Design the middle housing of a 1 kW servo motor. It holds the stator, joins the two end brackets and sheds the heat, 73 W from the copper alone, into air at 40 °C. Distances run back from its front face; heights are above the axis.

- Stator core: steel, 90.145 to 90.24 mm across, from 25 to 75 mm. It must not slip at 9.54 N m with the housing at 95 °C.
- End brackets: seats at 0 and 88.5 mm; spigots 88.96 mm (front) and 89.96 mm (rear), 6 mm long with O-rings. Each has four M5 screws on a 105 mm circle, 57° anticlockwise from the right, seen from the front, and every quarter turn, reaching up to 11.5 mm in.
- Connector box, 39 mm wide, on a flat at 49.5 mm: M3 screws at 61 and 70 mm, 10.3 mm either side; M4 earth screw at 57.5 mm.
- Lead bushing at 77.5 mm: body 24 × 6 mm across the axis, rim 26.4 × 8.4 × 1.8 mm.
- Nameplate 36 × 24 mm at 24.5 mm.

Stay within 100 mm square. We need 10,000 a year.

Everything along the length can share one section, so I extrude it in 6063-T6 and saw it a little long. The bore and both ends are then turned, the ends to 88.5 mm, because the brackets seat on them. A casting this long would need draft in the bore.

The tube is 99 mm across, which leaves 4.5 mm round the stator. On each side of the 100 mm square stands a 9.5 mm lug for an M5 screw. The lugs' 4.2 mm core holes come with the section and are tapped 14 mm deep at each end. Fins, most of them 2 mm thick, add surface. The top is filled flat for box and nameplate.

The bore is 89 mm in front and 90 mm from 25 mm back, so the step stops the core. The 90 mm bore is held to H7, at most 0.035 mm over, so the core is 0.11 to 0.24 mm oversize. At 180 °C the bore opens by 0.34 mm and the stator drops in; the loosest fit still grips at 125 °C.

A 24 × 6 mm slot passes the leads. Its 27 × 9 mm seat is 1.5 mm deep, so the bushing's rim stands 0.3 mm proud for the box to squeeze.

CAD program (build123d, mm):

```python
"""Frame. z = 0 is the front end; z runs forward and y up. The X_ stations count from the motor's mounting face, FLANGE_T in front of it."""

import math
from functools import cache
from build123d import *

SIDE = 100
ARM = 33  # half the width of each side, between the corner notches
STOCK = 0.5  # left in the extruded bore, which is turned to size
LEAD_IN = 0.5
PITCH = {3: 0.5, 4: 0.7, 5: 0.8, 8: 1.25}
FLANGE_T = 10
TIE_PCD = 105
TIE_ANGLE = 57
FRAME_L, TUBE_D = 88.5, 99
FIN_T, FIN_PLACES, EDGE_FIN_T, LUG_W = 2, (-18, -11, 11, 18, 25), 2.5, 9.5
FLUTE_PITCH, FLUTE_R, FLUTE_DEPTH = 2, 0.6, 0.45
TOP_FLAT_FROM = -19.5
FRONT_BORE, STATOR_D = 89, 90
TIE_TAP_DEPTH = 14
X_LEAD_SLOT, LEAD_SLOT_L, LEAD_SLOT_W = -87.5, 24, 6
BUSHING_RIM = 1.5
BUSHING_SEAT = 1.5
X_CORE = -35
X_BOX = -76.5
BOX_SCREWS, EARTH_AT = [(x, y) for x in (-3.5, 5.5) for y in (-10.3, 10.3)], 9


def polar(r, degrees):
    return r * math.cos(math.radians(degrees)), r * math.sin(math.radians(degrees))


def turned(point, degrees):
    c, s = polar(1, degrees)
    return point[0] * c - point[1] * s, point[0] * s + point[1] * c


def circle_of(d, count, start=0):
    return [polar(d / 2, start + 360 * k / count) for k in range(count)]


TIE_HOLES = circle_of(TIE_PCD, 4, TIE_ANGLE)


def outline(corners):
    """A face from its corners, (x, y) or (x, y, radius)."""
    with BuildSketch() as sketch:
        Polygon(*[c[:2] for c in corners], align=None)
        for radius in sorted({c[2] for c in corners if len(c) > 2}):
            spots = [c[:2] for c in corners if c[2:] == (radius,)]
            fillet([v for v in sketch.vertices() if any(math.dist(s, (v.X, v.Y)) < 1e-6 for s in spots)], radius)
    return sketch.sketch


def section(corners):
    """A half section (r, z) to revolve about z."""
    return Plane.XZ * outline(corners)


@cache
def frame_profile():
    """The extruded section: the same in each quarter turn, but for the flat top."""
    edge, tube = SIDE / 2, TUBE_D / 2
    flutes = lambda count: [FLUTE_PITCH * k for k in range(1, count + 1)]
    out = FLUTE_R - FLUTE_DEPTH
    with BuildSketch() as corner_walls:
        add(outline([(20, -ARM), (edge, -ARM, 0.8), (edge, LUG_W - ARM, 0.8), (20, LUG_W - ARM)]))
        add(outline([(20, ARM - EDGE_FIN_T), (edge, ARM - EDGE_FIN_T, 1), (edge, ARM, 1), (20, ARM)]))
        with Locations(*[(edge + out, along - ARM - 0.25) for along in flutes(4)], *[(edge - along, side * (ARM + out)) for along in flutes(6) for side in (1, -1)]):
            Circle(FLUTE_R, mode=Mode.SUBTRACT)
    with BuildSketch() as profile:
        Circle(tube)
        for angle in range(0, 360, 90):
            add(corner_walls.sketch, rotation=angle)
            for place in FIN_PLACES:
                if angle != 90 or -place < TOP_FLAT_FROM:
                    with Locations(turned((edge - 10, place), angle)):
                        SlotOverall(20, FIN_T, rotation=angle)
        add(outline([(TOP_FLAT_FROM, 0), (ARM - LUG_W, 0), (ARM - LUG_W, tube), (TOP_FLAT_FROM, tube, 0.4)]))
        roots = [v for v in profile.vertices() if abs(math.hypot(v.X, v.Y) - tube) < 1e-6 and 15 < min(abs(v.X), abs(v.Y)) < ARM - 0.1]
        fillet(roots, 0.8)
        Circle(FRONT_BORE / 2 - STOCK, mode=Mode.SUBTRACT)
        with Locations(*TIE_HOLES):
            Circle((5 - PITCH[5]) / 2, mode=Mode.SUBTRACT)
    return profile.sketch


front, rear, step = FRONT_BORE / 2, STATOR_D / 2, X_CORE + FLANGE_T
top = Plane((0, TUBE_D / 2, X_BOX + FLANGE_T), x_dir=(0, 0, 1), z_dir=(0, 1, 0))
with BuildPart() as frame:
    extrude(frame_profile(), -FRAME_L)
    revolve(section([(0, 0), (front + LEAD_IN, 0), (front, -1), (front, step), (rear, step), (rear, 1 - FRAME_L), (rear + LEAD_IN, -FRAME_L), (0, -FRAME_L)]), Axis.Z, mode=Mode.SUBTRACT)
    with Locations(*[(x, y, z) for x, y in TIE_HOLES for z in (-TIE_TAP_DEPTH / 2, TIE_TAP_DEPTH / 2 - FRAME_L)]):
        Cylinder(5 / 2, TIE_TAP_DEPTH, mode=Mode.SUBTRACT)
    # Lead slot with the bushing's seat, and the threads for box and earth
    with BuildSketch(top):
        with Locations((X_LEAD_SLOT - X_BOX, 0)):
            SlotOverall(LEAD_SLOT_L + 2 * BUSHING_RIM, LEAD_SLOT_W + 2 * BUSHING_RIM, rotation=90)
    extrude(amount=-BUSHING_SEAT, mode=Mode.SUBTRACT)
    with BuildSketch(top):
        with Locations((X_LEAD_SLOT - X_BOX, 0)):
            SlotOverall(LEAD_SLOT_L, LEAD_SLOT_W, rotation=90)
        with Locations(*BOX_SCREWS):
            Circle(3 / 2)
        with Locations((EARTH_AT, 0)):
            Circle(4 / 2)
    extrude(amount=-10, mode=Mode.SUBTRACT)

result = frame.part
```
